We need the lower shell of a survey drone's pod, 100 a year. Datum: the pod's parting plane, y aft. The upper covers fix the outer line, as half width and depth: 76/54 mm at y -690, where the nose cap begins, 114/86 at -520, 119/97 at -290, 103/97 at 20 and 89/97 at 310, the rear end.

Six 6 mm frames stand inside at y -687, -382, -205, -54, 159 and 307. Two leg blocks, 64 x 32 mm with 5 mm corners, pass through at y -382 and 268. So does a camera panel, 114 x 140 mm with 14 mm corners, at -130. A static port with a 4 mm body sits on each side at y -640, 18 mm below the datum.

A petrol tank stands between the frames at -54 and 159, and fuel hoses run behind it. Spills must get out. We can only afford one-sided tooling.

This is a large, shallow shell that may be wetted with petrol, so the sheet is chosen first. Polycarbonate would craze; PET does not, and it forms as easily. The frames give the stiffness, so a 1.5 mm wall is enough to close the pod between them. Forming stretches the sheet: at y 20, 206 mm of width becomes some 330 mm round the section, 1.6 times as much. So the sheet starts at 2.5 mm, which leaves about 1.5 mm on average.

One formed piece covers the whole length. The section is widest at the parting plane and narrows below it with 3° of draft, so it leaves a one-sided tool. The front edge stands 0.25 mm back from the nose cap's seam.

The three windows are routed after forming, with 0.4 mm of clearance all round the blocks and the panel. Static ports get 4.2 mm holes. Four 8 mm drains lie on the centreline: at y -40 and 140, close to each end of the tank bay, and at 175 and 294, close to each end of the bay behind, so that both empty nose down or tail down. They also air both bays. Paint finishes it.

The bay behind needs both its drains. A single one at 215 starts 49 mm behind the frame at 159, so 5° nose down leaves petrol up to 4 mm deep there. It ends 85 mm short of the last frame, and 5° tail down only the 0.4 mm gap round the leg block lies lower; once dirt shuts that gap, petrol stands up to 7 mm deep at the last frame. The drain at 175 starts 9 mm behind its frame, and the one at 294, between the leg block's window and the last frame, ends 6 mm short of that frame, so the same slopes leave less than 1 mm at either. Tail down with the gap shut, less than 2 mm also stays ahead of the leg block.

The model, in build123d:

```python
"""Belly."""

import functools
import math
from bisect import bisect
from itertools import accumulate
from build123d import *

SEAM = 0.25  # each cover stands back this far from its seam
POD_NOSE, POD_END = -786, 310
POD_ROWS = [  # y, half width, height above and depth below the parting
    (POD_NOSE, 0, 0, 0), (-756, 41, 33, 30), (-690, 76, 62, 54), (-610, 100, 84, 73), (-520, 114, 100, 86),
    (-420, 120, 111, 94), (-290, 119, 118, 97), (-130, 110, 122, 97), (20, 103, 120, 97), (160, 97, 109, 97), (POD_END, 89, 88, 97)]
POD_FULLNESS = {1: 2.4, -1: 3.0}  # above and below; 2 would be an ellipse
POD_DRAFT = 3
POD_WALL = 1.5
NOSE_SEAM = -690
HATCH_SEAM = -382
FRONT_ARCH = dict(y=HATCH_SEAM, top=203, flat=43, radius=170, angle=78, knee=14)  # the landing gear's arches, one under each leg block; only their y is used here
REAR_ARCH = dict(y=268, top=191, flat=52, radius=160, angle=65, knee=17)
LEG_BLOCK = (64, 32, 24)
LEG_ROUND = 5
CAMERA_Y = -130
PANEL_SIZE = (114, 140)
STATIC_AT, DRAIN_Y, DRAIN_D = (-640, -18), (-40, 140, 175, 294), 8  # y and z of the static ports; the drains also air the tank bay and the one behind it


def tan(degrees):
    return math.tan(math.radians(degrees))


def at(origin, z_dir=(0, 0, 1), x_dir=None):
    """The place with this origin and these axes."""
    return Plane(origin, x_dir=x_dir, z_dir=z_dir).location


def mirrored(place):
    """The place on the left that answers to one on the right."""
    p = Plane(place)
    return at((-p.origin.X, p.origin.Y, p.origin.Z), (-p.z_dir.X, p.z_dir.Y, p.z_dir.Z), (p.x_dir.X, -p.x_dir.Y, -p.x_dir.Z))


def both(*places):
    """These places on the right, then on the left."""
    return [*places, *map(mirrored, places)]


def fair(rows, x):
    """The values at x of the natural cubic splines through rows (x, value, ...)."""
    steps = [b[0] - a[0] for a, b in zip(rows, rows[1:])]
    k = min(max(bisect([r[0] for r in rows], x) - 1, 0), len(steps) - 1)
    t, values = (x - rows[k][0]) / steps[k], []
    for column in list(zip(*rows))[1:]:
        rates = [(b - a) / h for a, b, h in zip(column, column[1:], steps)]
        bends = [0.0] * len(rows)
        for _ in range(20):
            for i in range(1, len(steps)):
                bends[i] = (6 * (rates[i] - rates[i - 1]) - steps[i - 1] * bends[i - 1] - steps[i] * bends[i + 1]) / (2 * (steps[i - 1] + steps[i]))
        values.append((1 - t) * column[k] + t * column[k + 1] - steps[k] ** 2 / 6 * t * (1 - t) * ((2 - t) * bends[k] + (1 + t) * bends[k + 1]))
    return values


def bow(y, half, high, fullness, draft=0.0):
    """Half an outline across y, from +x over the crown to -x; high is negative for the lower half."""
    lean = tan(draft) * abs(high)
    turns = [k * math.pi / 400 for k in range(401)]
    rise = [math.sin(t) ** (2 / fullness) if 0 < k < 400 else 0 for k, t in enumerate(turns)]
    fine = [Vector((half - lean * r) * math.copysign(abs(math.cos(t)) ** (2 / fullness), math.cos(t)), y, high * r) for t, r in zip(turns, rise)]
    run = [0, *accumulate((b - a).length for a, b in zip(fine, fine[1:]))]
    spots = [(bisect(run, s := run[-1] * k / 12) - 1, s) for k in range(1, 12)]
    points = [fine[0], *(fine[i] + (fine[i + 1] - fine[i]) * ((s - run[i]) / (run[i + 1] - run[i])) for i, s in spots), fine[-1]]
    ends = [Vector(-lean, 0, sense * high).normalized() * (run[-1] / 12) for sense in (1, -1)]
    return Edge.make_spline(points, ends, parameters=list(range(13)), scale=False)


@functools.cache
def pod_sizes(y, inset=0.0):
    """Half width, height and depth of the pod at y, inset from its outer face."""
    rows = [(math.sqrt(r[0] - POD_NOSE), *r[1:]) for r in POD_ROWS]
    here, next_ = (fair(rows, math.sqrt(v - POD_NOSE)) for v in (y, y + 0.1))
    return [a - inset * math.hypot(1, (b - a) / 0.1) for a, b in zip(here, next_)]


@functools.cache
def pod_bow(y, side, inset=0.0):
    half, up, down = pod_sizes(y, inset)
    return bow(y, half, up if side > 0 else -down, POD_FULLNESS[side], POD_DRAFT)


def pod_stations(y0, y1):
    """Sections from y0 to y1, closer together toward the nose."""
    a, b = ((y - POD_NOSE) ** 0.7 for y in (y0, y1))
    count = max(round((b - a) / 3.5), 8)
    return [y0, *(POD_NOSE + (a + (b - a) * k / count) ** (1 / 0.7) for k in range(1, count)), y1]


def pod_skin(y0, y1, side):
    """The upper (1) or lower (-1) wall of the pod from y0 to y1."""
    bows = [(pod_bow(y, side), pod_bow(y, side, POD_WALL)) for y in pod_stations(y0, y1)]
    return Solid.make_loft([Wire([a, Edge.make_line(a @ 1, b @ 1), b, Edge.make_line(b @ 0, a @ 0)]) for a, b in bows])


@functools.cache
def pod_point(y, inset, x=None, z=None):
    """The point on the right of the upper shell that has this x, or of either shell that has this z."""
    edge, low, high = pod_bow(y, -1 if z is not None and z < 0 else 1, inset), 0.0, 0.5
    for _ in range(16):
        point = edge @ ((low + high) / 2)
        low, high = ((low + high) / 2, high) if (abs(point.Z) < abs(z) if x is None else point.X > x) else (low, (low + high) / 2)
    return point


def pod_side(y, z):
    """A place on the pod's right side; its z is the outward normal."""
    here = pod_point(y, 0.0, z=z)
    aft, up = pod_point(y + 1, 0.0, z=z) - here, pod_point(y, 0.0, z=z + 1) - here
    return at(here, aft.cross(up), aft)


def cut(*solids):
    for solid in solids:
        add(solid, mode=Mode.SUBTRACT)


def post(d, z0, z1, x=0.0, y=0.0):
    return Solid.make_cylinder(d / 2, z1 - z0, Plane((x, y, z0)))


def rounded(wide, long, radius, x=0.0, y=0.0):
    with BuildSketch() as sketch:
        with Locations((x, y)):
            RectangleRounded(wide, long, radius)
    return sketch.face()


def pad(wide, long, radius, z0, z1, x=0.0, y=0.0):
    return Solid.extrude(Pos(0, 0, z0) * rounded(wide, long, radius, x, y), (0, 0, z1 - z0))


BELLY_WINDOWS = [(LEG_BLOCK[0] + 0.8, LEG_BLOCK[1] + 0.8, LEG_ROUND + 0.4, a["y"]) for a in (FRONT_ARCH, REAR_ARCH)] + [(PANEL_SIZE[0] + 0.8, PANEL_SIZE[1] + 0.8, 14.4, CAMERA_Y)]
STATIC_PORTS, STATIC_HOLE = both(pod_side(*STATIC_AT)), 4.2

with BuildPart() as belly:
    add(pod_skin(NOSE_SEAM + SEAM, POD_END, -1))
    cut(*[pad(wide, long, radius, -110, -60, 0, y) for wide, long, radius, y in BELLY_WINDOWS])
    cut(*[post(DRAIN_D, -110, -60, 0, y) for y in DRAIN_Y], *[place * post(STATIC_HOLE, -4, 2) for place in STATIC_PORTS])

result = belly.part
```
